This rod pushes the moving electrode of a spot welding gun with 5.5 kN. Measured rearward from its front face with the gun closed, two 40 mm bushes support it at 155.5 to 195.5 mm and 209 to 249 mm. A 20 mm ball screw ends at 205 mm, and the floor of the hollow rotor lies at 437 mm. The rod travels 20 mm forward and 133 mm rearward from there. A ball nut screws into its rear end with an M35 x 1.5 nose 14 mm long; another 46 mm of nut stands out behind, and 9.7 N m tries to turn it. In front, a steel head is held by an M10 screw on the axis and a 5 mm dowel 14 mm below it. Grease for the nut arrives from above at 240 mm. Spatter and water reach the exposed part; 200 a year.

Length comes first. At 251 mm, the rod still has 22 mm in the rear bush when it is 20 mm forward. Fully back, the nut ends at 251 + 46 + 133 = 430 mm, 7 mm short of the rotor's floor.

The ball screw needs room inside, so a 22 mm bore runs 187 mm in from the rear. That leaves 8 mm ahead of the screw's end with the rod fully back. The thinnest wall is 2.5 mm, round the nut's thread, where 5.5 kN over 289 mm² makes only 19 MPa.

The rod is turned from hardened shaft steel and hard-chromed against spatter and wear. Its outside is 39.92 mm, which leaves room in the bushes for chrome and play. The closed front end has the M10 thread, 24 mm deep, and the dowel's hole. A 3 mm cross hole at 240 mm passes grease to the nut.

The thread alone would let the squeeze's 9.7 N m unscrew the nut, so it is set with retaining compound. This goes only on the rear 9 mm of the thread, to keep the grease hole open. At a radius of 17.5 mm the torque makes 554 N, over 990 mm² a shear of 0.6 MPa, where such compounds hold 10 MPa and more.

The part in build123d (millimetres):

```python
"""Rod, drawn along Z, rearward from its front face; +X points down in the gun.

REAR and UP merely name +X and +Z here. GREASE_X, ROD_X0 and ROD_X1 are measured along the gun, where the rod's front face lies at 236.
"""

import math
from dataclasses import dataclass
from build123d import *

REAR = (1, 0, 0)
UP = (0, 0, 1)
THREADS = {  # major diameter, pitch, tap drill
    "M3": (3, 0.5, 2.5), "M4": (4, 0.7, 3.3), "M5": (5, 0.8, 4.2), "M6": (6, 1, 5), "M8": (8, 1.25, 6.8), "M10": (10, 1.5, 8.5), "M12": (12, 1.75, 10.2),
    "M8x1": (8, 1, 7), "M12x1": (12, 1, 11), "M12x1.5": (12, 1.5, 10.5), "M16x1.5": (16, 1.5, 14.5), "M20x1.5": (20, 1.5, 18.5), "M22x1.5": (22, 1.5, 20.5),
    "G1/8": (9.728, 0.907, 8.8), "G1/4": (13.157, 1.337, 11.8)}  # ISO 228 pipe threads
DRILL_POINT = 140
LEAD_IN = 0.5


@dataclass(frozen=True)
class Holes:
    """Like holes: their mouths, the way into the piece, and their steps."""
    name: str
    at: tuple
    way: tuple
    d: float
    depth: float
    through: bool = False
    thread: str = ""
    tapped: float = 0
    counterbore: tuple = ()
    countersink: float = 0
    fit: bool = False
    flat: bool = False
    point: float = DRILL_POINT


def drilled(name, at, way, d, depth, **more):
    return Holes(name, tuple(at), tuple(way), d, depth, **more)


def reamed(name, at, way, d, depth, **more):
    return drilled(name, at, way, d, depth, fit=True, countersink=d + 2 * LEAD_IN, **more)


def tapped(name, at, way, thread, length, depth=0, through=False, **more):
    _, pitch, core = THREADS[thread]
    return drilled(name, at, way, core, depth or (length if through else length + 3 * pitch), through=through, thread=thread, tapped=length, **more)


def outline(corners):
    """A face from corners (u, v), (u, v, radius) or (u, v, -chamfer)."""
    spots, runs = [Vector(c[0], c[1]) for c in corners], []
    for k, (corner, spot) in enumerate(zip(corners, spots)):
        size = corner[2] if len(corner) > 2 else 0
        back, on = (spots[k - 1] - spot).normalized(), (spots[(k + 1) % len(spots)] - spot).normalized()
        half = math.radians(back.get_angle(on)) / 2
        leg = size / math.tan(half) if size > 0 else -size
        crown = spot + (back + on).normalized() * (size / math.sin(half) - size) if size > 0 else None
        runs.append((spot + back * leg, crown, spot + on * leg))
    edges = []
    for (start, crown, end), (following, _, _) in zip(runs, runs[1:] + runs[:1]):
        if crown is not None:
            edges.append(Edge.make_three_point_arc(start, crown, end))
        elif (end - start).length > 1e-6:
            edges.append(Edge.make_line(start, end))
        if (following - end).length > 1e-6:
            edges.append(Edge.make_line(end, following))
    face = Face(Wire(edges))
    return face if face.normal_at().Z > 0 else -face


def half_section(outside, inside=()):
    """The face that a turned piece is revolved from. Both lists are (diameter, z) or (diameter, z, -chamfer), front to rear."""
    inside = list(inside) or [(0, outside[0][1]), (0, outside[-1][1])]
    return outline([(p[0] / 2, *p[1:]) for p in [*outside, *inside[::-1]]])


def plain(d, length, chamfer=0):
    return [(d, 0, -chamfer), (d, length, -chamfer)]


def bore_holes(*sets):
    """Cuts holes into the piece that is being built."""
    for holes in sets:
        mouth = THREADS[holes.thread][0] if holes.thread else holes.d
        if holes.counterbore:
            wall = [(holes.counterbore[0], 0), holes.counterbore, (mouth, holes.counterbore[1])]
        elif holes.countersink:
            wall = [(holes.countersink, 0), (mouth, (holes.countersink - mouth) / 2)]
        else:
            wall = [(mouth, 0)]
        if holes.thread and holes.tapped < holes.depth:
            wall += [(mouth, holes.tapped), (holes.d, holes.tapped)]
        wall.append((wall[-1][0], holes.depth))
        point = 0 if holes.through or holes.flat else holes.d / 2 / math.tan(math.radians(holes.point / 2))
        tool = Solid.revolve(Plane.XZ * half_section(wall, [(0, 0), (0, holes.depth + point)]), 360, Axis.Z)
        add([Plane(at, z_dir=holes.way).location * tool for at in holes.at], mode=Mode.SUBTRACT)


def turned(outside, inside=(), *holes):
    with BuildPart() as piece:
        with BuildSketch(Plane.XZ):
            add(half_section(outside, inside))
        revolve(axis=Axis.Z)
        bore_holes(*holes)
    return piece.part


PRESS = 0.02  # interference of pressed and tapered fits
GREASE_X = 476
GREASE_D = 3
ROD_D = 40
ROD_X0, ROD_X1, ROD_PLAY = 236, 487, 0.08  # the play leaves room for the chrome
ROD_L = ROD_X1 - ROD_X0
ROD_BORE_D = 22
ROD_BORE_L = 187
NUT_THREAD = (35, 1.5)
NUT_NOSE_L = 14
ROD_OUTSIDE = plain(ROD_D - ROD_PLAY, ROD_L, 0.8)
ROD_INSIDE = [(0, ROD_L - ROD_BORE_L - 4), (ROD_BORE_D, ROD_L - ROD_BORE_L), (ROD_BORE_D, ROD_L - NUT_NOSE_L - 5), (NUT_THREAD[0], ROD_L - NUT_NOSE_L - 5), (NUT_THREAD[0], ROD_L)]
ROD_INSIDE_CLOSED = [(0, 0), *ROD_INSIDE]
HEAD_PIN, HEAD_PIN_D = (0, -14), 5
ROD_HOLES = [tapped("rod head", [(0, 0, 0)], UP, "M10", 24), reamed("dowel", [(-HEAD_PIN[1], 0, 0)], UP, HEAD_PIN_D - PRESS, 9),
             drilled("grease", [(-ROD_D / 2, 0, GREASE_X - ROD_X0)], REAR, GREASE_D, 4, through=True)]

result = turned(ROD_OUTSIDE, ROD_INSIDE_CLOSED, *ROD_HOLES)
```
